This link hangs beside a welding robot's elbow and houses the drive that rolls the wrist. Origin: the elbow axis at the hub's face; x runs forward, and the roll axis lies parallel to x, 120 mm out from that face.

- Hub: 96 mm bore, 6 mm deep, hollow for three 7 mm cables; six M8 threads on a 118 mm circle at 65, 90, 115, 245, 270 and 295°; 6 mm dowel at 0°.
- Roll tube bearings: 62 mm outside at x = 186 to 198; 47 mm at −59 to −50. Seals of 62 × 8 and 42 × 7 mm sit beside them.
- Gear ring: 60 mm outside, inner face at −91.5, twelve M3 screws on a 54 mm circle. Motor adapter at −96, eight M3 screws on a 70.5 mm circle.
- Six thin leads coil round the tube out to 34 mm radius, from a connector near x = 63 that fitters must reach.
- Elbow torque: 370 N m peak. Keep it light.
- 400 a year.

The link is a hollow T: a 90 mm tube along the roll axis and an 86 mm neck to the hub. Sand casting in A356 makes both with their cable ways cored, and the seats are then bored.

The tube's wall is 5 mm. The peak of 370 N m over 26,900 mm³ gives 14 MPa. Inside, 80 mm leaves the coiled leads 6 mm of room. The connector is reached through a 98 × 36 mm window on the side away from the hub. It lies at mid-height, near the neutral axis, so it costs little strength.

The neck ends in a 134 mm flange with a 95.96 mm spigot. Its six M8 screws stand in two groups of three, above and below the tube, where a driver passes. At 17 kN each they hold about 900 N m by friction.

A cored duct takes the motor's cable past the rear bearing to the tail.

The model, in CadQuery:

```python
"""Forearm. Its origin is on the elbow axis, 40 mm behind the hub's face: that face is at y = 40, and the roll axis at y = 160."""

import math
import cadquery as cq

ROLL_Y = 160  # forearm axis
DRAFT = math.tan(math.radians(1.2))
STOCK = 2  # on the machined faces of castings
PRINT = 25  # length of core prints
PLAY = 0.04
LEAD_IN = 0.5
EDGE_BREAK = 0.5
PITCH = {3: 0.5, 4: 0.7, 5: 0.8, 6: 1, 8: 1.25, 10: 1.5, 12: 1.75}
CLEAR = {3: 3.4, 4: 4.5, 5: 5.5, 6: 6.6, 8: 9, 10: 11, 12: 13.5}
SINK = {3: 6.5, 4: 8, 5: 10, 6: 11, 8: 14, 10: 18, 12: 20}
X, Y, Z = cq.Vector(1, 0, 0), cq.Vector(0, 1, 0), cq.Vector(0, 0, 1)


def lengthwise(origin, axis):
    """A workplane through the axis (along X or Y): its x is Z, its y runs along the axis."""
    return cq.Workplane(cq.Plane(origin, Z, Z.cross(axis)))


def spun(profile, origin, axis):
    """A body of revolution from (diameter, height) points."""
    return lengthwise(origin, axis).polyline([(d / 2, h) for d, h in profile]).close().revolve(360, (0, 0, 0), (0, 1, 0))


def rod(y0, y1, d):
    return spun([(0, y0), (d, y0), (d, y1), (0, y1)], (0, 0, 0), Y)


def around(centre, axis, pcd, angles, start=0):
    """Points on a bolt circle: so many, evenly spaced, or at these angles."""
    u = X if abs(axis.dot(Y)) > 0.5 else Y
    if isinstance(angles, int):
        angles = [start + 360 * k / angles for k in range(angles)]
    return [centre + (u * math.cos(math.radians(a)) + Z * math.sin(math.radians(a))) * (pcd / 2) for a in angles]


def holes(points, out, d, depth, kind="drill", through=True, pitch=0, point=0.18):
    """Like holes: their mouths, and the way out of the metal. point: the height of the drill's cone, by its diameter."""
    if through:
        end = [(d, -depth - 0.5), (0, -depth - 0.5)]
    else:
        core, run_on = {"tap": (d - pitch, 2 * pitch), "ream": (d - 0.2, 1), "drill": (d, 0)}[kind]
        end = [(d, -depth), *([(core, -depth), (core, -depth - run_on)] if run_on else []), (0, -depth - run_on - point * core)]
    return cq.Compound.makeCompound([spun([(0, 1), (d, 1), *end], p, out).val() for p in points])


def tapped(points, out, m, depth, through=False):
    return holes(points, out, m, depth, "tap", through, PITCH[m])


def cleared(points, out, m, depth):
    return holes(points, out, CLEAR[m], depth)


def reamed(points, out, d, depth, through=False):
    return holes(points, out, d, depth, "ream", through)


def zero_mark(points, out):
    """A dimple. At an axis's zero two of them face each other across its seam, and tell in which turn of the motor the encoder's stored zero lies."""
    return holes(points, out, 2, 1.5, through=False, point=0.3)


def bore(at, out, d, depth, island=0, lead=0):
    """A round seat that goes depth into the face at 'at'. island: a spigot that stays."""
    mouth = [(d + 2 * lead, 0), (d, -lead)] if lead else [(d, 0)]
    return spun([(island, 0), *mouth, (d, -depth), (island, -depth)], at, out)


def faced(at, out, d, island=0, stock=STOCK + 3):
    """Takes the casting's stock off a round face."""
    return bore(at + out * stock, out, d, stock, island)


def drafted(half, box, r):
    """A rounded block (x0, x1, y0, y1) that is widest at the parting, z = 0."""
    def at(h):
        less = abs(h) * DRAFT
        x0, x1, y0, y1 = box[0] + less, box[1] - less, box[2] + less, box[3] - less
        k = r * (1 - math.sqrt(0.5))
        return (
            cq.Workplane("XY", origin=(0, 0, h))
            .moveTo(x0 + r, y0)
            .lineTo(x1 - r, y0)
            .threePointArc((x1 - k, y0 + k), (x1, y0 + r))
            .lineTo(x1, y1 - r)
            .threePointArc((x1 - k, y1 - k), (x1 - r, y1))
            .lineTo(x0 + r, y1)
            .threePointArc((x0 + k, y1 - k), (x0, y1 - r))
            .lineTo(x0, y0 + r)
            .threePointArc((x0 + k, y0 + k), (x0 + r, y0))
            .close()
            .val()
        )
    return cq.Solid.makeLoft([at(-half), at(0), at(half)], True)


def gable(up, low, high, span=200):
    """Room between two faces that lie along the pull, Z: they close in from the parting by the draft."""
    less = span * DRAFT
    return (
        lengthwise((0, 0, 0), up)
        .polyline([(0, low), (span, low + less), (span, high - less), (0, high), (-span, high - less), (-span, low + less)])
        .close()
        .extrude(600, both=True)
    )


CUP_17_D, CUP_17_PCD, CUP_17_SCREW = 60, 54, 3  # strain wave component set

BLEND = 5
MARK_GAP = 3.5  # from a zero mark to its seam
HUB_Y = (-58, 40)
NECK_D, NECK_FLANGE_D, NECK_FLANGE, NECK_PILOT = 86, 134, 12, 96
NECK_PCD, NECK_SCREWS = 118, (65, 90, 115, 245, 270, 295)  # where a driver passes the forearm
TUBE_D, TAIL_D, NOSE_D, TAIL_X, NOSE_X, FOREARM_WALL = 90, 82, 84, -96, 206, 5
FRONT_BEARING_D, FRONT_BEARING_WIDTH = 62, 12
REAR_BEARING_D, REAR_BEARING_WIDTH = 47, 9
ROLL_SEAL_WIDTH = 8
REAR_SEAL_D, REAR_SEAL_WIDTH = 42, 7
REAR_BEARING_X, ROLL_SPLINE_X, TAIL_PCD = -50, -91.5, 70.5
REAR_SEAL_SEAT = REAR_SEAL_WIDTH + 2.5  # this seal shuts the roll reducer's grease off from the leads
TAIL_DUCT_R, TAIL_DUCT = 31.3, (10, 15)  # a cored way for the roll motor's lead and its plug, from this radius out
LOOP_X, LOOP_Y, LOOP_HATCH, LOOP_SCREWS, LOOP_WINDOW = 90, ROLL_Y + 47, (124, 54), (110, 38), (98, 36)  # the hatch over the roll axis's cable loop
ROLL_PLUG = tapped([cq.Vector(-72, ROLL_Y + 43, 0)], Y, 6, 22, True)  # for grease

w, axis, y0, front = FOREARM_WALL, Y * ROLL_Y, HUB_Y[1], NOSE_X - ROLL_SEAL_WIDTH - FRONT_BEARING_WIDTH
wall, duct, (high, wide) = REAR_BEARING_X + REAR_SEAL_SEAT + 3, ROLL_Y - TAIL_DUCT_R, TAIL_DUCT

# the neck's seams with its flange and with the tube
neck_foot = cq.selectors.BoxSelector((-52, y0 + 10, -52), (52, y0 + 17, 52), boundingbox=True)
neck_top = cq.selectors.BoxSelector((-47, 105, -47), (47, 155, 47), boundingbox=True)

skin = (
    spun([(0, TAIL_X - 5), (TAIL_D - 0.5, TAIL_X - 5), (TUBE_D, -46), (TUBE_D, 150), (NOSE_D - 0.5, NOSE_X + 5), (0, NOSE_X + 5)], axis, X)
    .intersect(gable(X, TAIL_X - STOCK - 1, NOSE_X + STOCK + 1))
    .union(rod(y0 - 10, y0, NECK_PILOT + 5).intersect(gable(Y, y0 - 7, ROLL_Y)))
    .union(rod(y0 - 10, y0 + 20, NECK_FLANGE_D).intersect(gable(Y, y0 - STOCK - 1.5, y0 + NECK_FLANGE + 2.5)))
    .union(spun([(0, y0 + NECK_FLANGE), (NECK_D + 16, y0 + NECK_FLANGE), (NECK_D, y0 + NECK_FLANGE + 8), (NECK_D, ROLL_Y), (0, ROLL_Y)], (0, 0, 0), Y))
    .edges(neck_foot + neck_top)
    .fillet(BLEND)
    .union(drafted(wide / 2 + w + 1, (TAIL_X - STOCK, REAR_BEARING_X, duct - high - w, ROLL_Y), 2))
    .union(drafted(LOOP_HATCH[1] / 2, (LOOP_X - LOOP_HATCH[0] / 2, LOOP_X + LOOP_HATCH[0] / 2, ROLL_Y, LOOP_Y + STOCK), 2))
)

tail_duct = (
    cq.Workplane("YZ", origin=(TAIL_X - 10, duct - high / 2, 0))
    .rect(high, wide)
    .extrude(-20 - (TAIL_X - 10))
    .edges("|X")
    .fillet(3)
)
loop_window = (
    cq.Workplane("XZ", origin=(LOOP_X, ROLL_Y + 30, 0))
    .slot2D(*LOOP_WINDOW)
    .extrude(-(LOOP_Y + PRINT - ROLL_Y - 30))
)
core = (
    spun([(0, TAIL_X - PRINT), (42, TAIL_X - PRINT), (43, TAIL_X), (43, REAR_BEARING_X - STOCK), (33, REAR_BEARING_X - STOCK), (33, wall), (TUBE_D - 2 * w - 6, wall + 2),
          (TUBE_D - 2 * w, wall + 6), (TUBE_D - 2 * w, 150), (TUBE_D - 2 * w - 3, front - 14), (54, front - 7), (54, front + STOCK), (57, front + STOCK), (57, NOSE_X), (54, NOSE_X + PRINT), (0, NOSE_X + PRINT)], axis, X)
    .union(spun([(0, y0 - PRINT - 5), (NECK_D - 2 * w - 4, y0 - PRINT - 5), (NECK_D - 2 * w - 2, y0), (NECK_D - 2 * w - 2, ROLL_Y), (0, ROLL_Y)], (0, 0, 0), Y))
    .union(tail_duct)
    .union(drafted(wide / 2 + 2, (TAIL_X - PRINT + 2, TAIL_X - 2, duct - high - 1, ROLL_Y), 2))
    .union(loop_window)
)

TAIL_FACE, NOSE_FACE = cq.Vector(TAIL_X, ROLL_Y, 0), cq.Vector(NOSE_X, ROLL_Y, 0)
FOREARM_CUTS = [
    faced(Y * (HUB_Y[1] - 4), -Y, NECK_PILOT + 12, stock=4),
    faced(Y * HUB_Y[1], -Y, NECK_FLANGE_D + 4, island=NECK_PILOT - PLAY),
    cleared(around(Y * HUB_Y[1], Y, NECK_PCD, NECK_SCREWS), -Y, 8, NECK_FLANGE + 2),
    reamed(around(Y * HUB_Y[1], Y, NECK_PCD, [0]), -Y, 6, 9),
    *[faced(p, Y, SINK[8], stock=3) for p in around(Y * (HUB_Y[1] + NECK_FLANGE), Y, NECK_PCD, NECK_SCREWS)],
    cq.Workplane("XY", origin=(LOOP_X, LOOP_Y + 2, 0)).box(LOOP_HATCH[0] + 10, 4, LOOP_HATCH[1] + 10),
    tapped([cq.Vector(LOOP_X + i * LOOP_SCREWS[0] / 2, LOOP_Y, j * LOOP_SCREWS[1] / 2) for i in (1, -1) for j in (1, -1)], Y, 4, 13, True),
    ROLL_PLUG,
    zero_mark([NOSE_FACE + cq.Vector(-MARK_GAP, NOSE_D / 2, 0)], Y),
    faced(TAIL_FACE, -X, TAIL_D + 18),
    bore(TAIL_FACE, -X, CUP_17_D, ROLL_SPLINE_X - TAIL_X, lead=LEAD_IN),
    tapped(around(cq.Vector(ROLL_SPLINE_X, ROLL_Y, 0), -X, CUP_17_PCD, 12), -X, CUP_17_SCREW, 6.5),
    bore((ROLL_SPLINE_X, ROLL_Y, 0), -X, REAR_BEARING_D + 1, REAR_BEARING_X - REAR_BEARING_WIDTH - ROLL_SPLINE_X),
    bore((REAR_BEARING_X - REAR_BEARING_WIDTH, ROLL_Y, 0), -X, REAR_BEARING_D, REAR_BEARING_WIDTH, lead=0.4),
    bore((REAR_BEARING_X, ROLL_Y, 0), -X, REAR_SEAL_D, REAR_SEAL_SEAT, lead=LEAD_IN),  # the shoulder meets the outer ring only
    bore((REAR_BEARING_X + REAR_SEAL_SEAT, ROLL_Y, 0), -X, 37, 5),
    tapped(around(TAIL_FACE, X, TAIL_PCD, 8, 22.5), -X, 3, 9),
    faced(NOSE_FACE, X, NOSE_D + 4),
    bore(NOSE_FACE, X, FRONT_BEARING_D, ROLL_SEAL_WIDTH + FRONT_BEARING_WIDTH, lead=LEAD_IN),
]
# The machined faces whose outer edge is broken: flange, hatch, nose and tail
FOREARM_RIMS = [
    (cq.selectors.NearestToPointSelector((0, HUB_Y[1], 0)), EDGE_BREAK),
    (">Y", EDGE_BREAK),
    (">X", EDGE_BREAK),
    ("<X", 0.3),
]

piece = skin.cut(core)
for cut in FOREARM_CUTS:
    piece = piece.cut(cut)
for face, size in FOREARM_RIMS:
    rim = piece.faces(face).val().outerWire()
    piece = piece.newObject(rim.Edges()).chamfer(size)

result = piece
```
